Seven terminals of a 600 V transformer, three for supply, three for load and a neutral, need an insulating carrier that the electrician reaches from the front, in damp and dusty plant rooms; 1,000 are needed a year. The terminals are aluminium pads 25 mm wide at 60 mm pitch, each on an M6 bolt that pulls 7 kN through an 18 mm washer, and each pad bends back over the carrier's top edge, 20 mm above the bolts, with a 5 mm inside radius, so that it can't turn. Measured from the middle terminal, brackets behind the carrier have M8 holes 234 mm to each side, level with the M6 bolts, and reach inward to 220 mm; the case walls are 259 mm away, and live metal needs 8 mm through air and 14 mm along surfaces.

Damp dust on a surface at 600 V invites tracking, so I choose GPO-3, a glass-polyester laminate made to resist it. The board is a plain bar, 496 x 40 x 15 mm, sawn from sheet and drilled.

All nine holes lie on the centre line: seven of 6.4 mm for the terminals and two of 9 mm for the brackets. The top edge is then 20 mm above the bolts, where the pads hook over it. A 6 mm bevel along the front of that edge makes room for their bends. One of 4 mm would be too small: a bend starts 5 mm from the corner, so both edges of the bevel would foul it by √(5² + 1²) - 5 = 0.1 mm, and the pad couldn't seat flat. At 6 mm both edges lie 1 mm past the bend, where the pad is straight.

At 60 mm pitch, 35 mm of surface stays between neighbouring pads, against the 14 mm needed. From the last pad to the bracket it is 220 - 192.5 = 27.5 mm sideways.

Each bolt presses on the laminate with 7,000/222 = 32 MPa under its washer, which it can bear. The 15 mm thickness keeps the board stiff between brackets 468 mm apart while screws are tightened.

The model, in FreeCAD:

```python
"""Terminal board."""

import FreeCAD as App
import Part
from FreeCAD import Vector

CLEAR = {6: 8, 8: 9, 10: 11}  # clearance holes by thread
SIDES = (-1, 1)
CLAMP_L = 496
TIE_X = 234
BOARD_H, BOARD_T, BOARD_BEVEL, TERMINAL_PITCH = 40, 15, 6, 60
TERMINALS = ("X1", "H1", "X2", "X0", "H2", "X3", "H3")
TERMINAL_X = {mark: (i - len(TERMINALS) // 2) * TERMINAL_PITCH for i, mark in enumerate(TERMINALS)}
STUD_HOLE = 6.4  # for the terminals' M6 bolts
BOARD_HOLES = [(x, STUD_HOLE) for x in TERMINAL_X.values()] + [(s * TIE_X, CLEAR[8]) for s in SIDES]

board = Part.makeBox(CLAMP_L, BOARD_T, BOARD_H, Vector(-CLAMP_L / 2, 0, -BOARD_H / 2))
bevel_edges = [e for e in board.Edges if e.CenterOfMass.isEqual(Vector(0, 0, BOARD_H / 2), 1e-4)]
board = board.makeChamfer(BOARD_BEVEL, bevel_edges)  # for the pads' bends

holes = [
    Part.makeCylinder(d / 2, BOARD_T + 2, Vector(x, -1, 0), Vector(0, 1, 0))
    for x, d in BOARD_HOLES
]
board = board.cut(holes)

result = board
Part.show(result)
```
